We need a support for the inner bearing of a stacker crane's hoist shaft, 24 a year. Take the shaft's axis as the datum. Two welded steel beams cross underneath, 120 mm wide with 16 mm corner radii. Their tops lie 230 mm below the axis, and their middles 210 mm in front of it and 230 mm behind it.

The shaft is 70 mm thick and passes through. Its flange bearing unit is 193 mm square with a foot 22 mm thick. It comes with four M16 × 40 bolts on a 152 mm square. The hub of a chain sprocket starts 40 mm from the bearing's mounting face, on the other side of your part.

The chain pulls the shaft upward; 13 kN of that arrives here. Indoor use, dry and dusty.

The load is small for the size: across the bore the plate keeps 220 × 20 mm, so 13 kN gives 3 MPa of plain tension. The bearing's middle stands 31 mm off its mounting face, which is 41 mm from the middle of the plate. That lever bends the plate with about 530 N m and adds 36 MPa. That makes 39 MPa. The foot is stressed more, since only 79 mm of it stands on each beam's flat top: over these 158 × 20 mm the same load gives 4 MPa of tension and 51 MPa of bending. The sum of 55 MPa is still small beside the 345 MPa at which S355 yields in this thickness. The bolts set the thickness. Of their 40 mm, 22 lie in the bearing's foot and 18 bite in a 20 mm plate, so no end sticks out toward the sprocket.

It is one flat plate of S355, laser-cut and welded across both beams. The M16 threads are cut after welding, in line with the shaft's other bearing. That leaves no loose nuts to hold.

The foot runs from 245 mm in front of the axis to 265 mm behind it. Both ends stop 9 mm inside the beams' flat tops, which leaves a ledge for the weld. The sides taper to a head 210 mm wide, whose top is 100 mm above the axis, just beyond the bearing's flange. A 90 mm bore leaves 10 mm round the shaft.

CAD program (build123d, mm):

```python
"""Hoist cheek."""

from collections import namedtuple
from build123d import *

SIDES = (-1, 1)
CUT = Mode.SUBTRACT
Hollow = namedtuple("Hollow", "wide high wall")  # EN 10219 section, outer corner radius 2 x wall
FlangeUnit = namedtuple("FlangeUnit", "bore square bolts bolt_d foot high")


def square(half):
    return [(a * half, b * half) for a in SIDES for b in SIDES]


LOW_BEAM, LOW_YS, LOW_Z = Hollow(120, 120, 8), (80, 520), 190
LOW_TOP = LOW_Z + LOW_BEAM.high / 2
JOINT_T = 20
HOIST_Y = 290
HOIST_Z = 480
HOIST_D = 70
HOIST_UNIT = FlangeUnit(70, 193, 152, 16, 22, 75.4)


def holes(d, centres):
    with Locations(*centres):
        Circle(d / 2, mode=CUT)


def hoist_seat():
    holes(HOIST_D + 20, [(0, 0)])
    holes(HOIST_UNIT.bolt_d, square(HOIST_UNIT.bolts / 2))


foot = LOW_TOP - HOIST_Z
with BuildPart() as cheek:
    with BuildSketch(Plane.YZ):
        Polygon((LOW_YS[0] - 35 - HOIST_Y, foot), (LOW_YS[1] + 35 - HOIST_Y, foot), (LOW_YS[1] + 35 - HOIST_Y, foot + 30), (105, 100), (-105, 100), (LOW_YS[0] - 35 - HOIST_Y, foot + 30), align=None)
        hoist_seat()
    extrude(amount=JOINT_T / 2, both=True)

result = cheek.part
```
